Four of these per drone, 10,000 a year, join the arm tubes to the body. The tube is aluminium, 38 mm outside with a 1.2 mm wall. Measure x along it from its inner end.

The seat sits between two flat plates whose inner faces are 21.5 mm above and below the tube's axis. Both plates have 3.4 mm holes for M3 bolts at x = 8 and 37, 24.5 mm to each side, and one on the axis line at x = 22.5. The tube has a 3.1 mm cross hole there too.

Two rotors pull up with 50 N each, 614 mm out from the tube's inner end. If one of them stops, the other twists the tube with 14.5 N m. The arm must not turn or creep, and every arm must come out at the same angle and reach. The tube has to slide in freely at assembly.

Everything the seat touches runs straight along the tube, so one constant section will do. It is extruded in aluminium 6063-T6, sawn to 45 mm, drilled in a jig and anodised. Only the bore and a slit are left to machine.

The section is a ring with a solid flank on each side, 56 mm wide and 43 mm high, so that it fills the gap between the plates. The bore is 38.06 mm, which lets the tube slide in. A die holds such a bore only to about 0.25 mm either way, so it is extruded at 37.4 mm and bored to size before the slit is milled. A 3 mm slit through one flank lets the plate bolts draw the ring shut on the tube, so no separate clamp screws are needed. Four bolts pass through the flanks, two at each end.

Friction alone would not set the angle. The fifth bolt goes through seat and tube in a close 3.1 mm hole. If it had to hold the twist alone, it would see 14.5 N m / 0.037 m = 390 N at each tube wall.

CAD program (CadQuery, mm):

```python
"""Arm seat. A slit collar along x, which the bolts through both plates draw shut."""

import cadquery as cq

BOTH = (1, -1)
M3_CLEAR = 3.4
INNER_D = 38
CORE_HALF = 21.5
SEAT_LEN, SEAT_HALF, SEAT_BOLT, SEAT_GAP = 45, 28, 24.5, 3
SEAT_HOLES = [(x, side * SEAT_BOLT) for x in (8, SEAT_LEN - 8) for side in BOTH]
SEAT_KEY, KEY_HOLE = (SEAT_LEN / 2, 0), 3.1  # a bolt through plates, seat and tube sets each arm's roll and reach

collar = (
    cq.Workplane("YZ")
    .circle(CORE_HALF + 0.3)
    .extrude(SEAT_LEN)
    .pushPoints([(side * SEAT_BOLT, 0) for side in BOTH])
    .rect(2 * (SEAT_HALF - SEAT_BOLT), 2 * CORE_HALF)
    .extrude(SEAT_LEN)
    .edges("|X")
    .filter(lambda e: 1 < abs(e.Center().z) < 10)
    .fillet(1)
)
bore = cq.Workplane("YZ").circle(INNER_D / 2 + 0.03).extrude(SEAT_LEN)
envelope = cq.Workplane("XY").box(SEAT_LEN, 2 * SEAT_HALF, 2 * CORE_HALF, centered=(False, True, True))
slit = cq.Workplane("XY").box(SEAT_LEN, SEAT_HALF, SEAT_GAP, centered=(False, False, True))
bolts = cq.Workplane("XY").pushPoints(SEAT_HOLES).circle(M3_CLEAR / 2).extrude(CORE_HALF, both=True)
key = cq.Workplane("XY").center(*SEAT_KEY).circle(KEY_HOLE / 2).extrude(CORE_HALF, both=True)

result = collar.cut(bore).intersect(envelope).cut(slit).cut(bolts).cut(key)
```
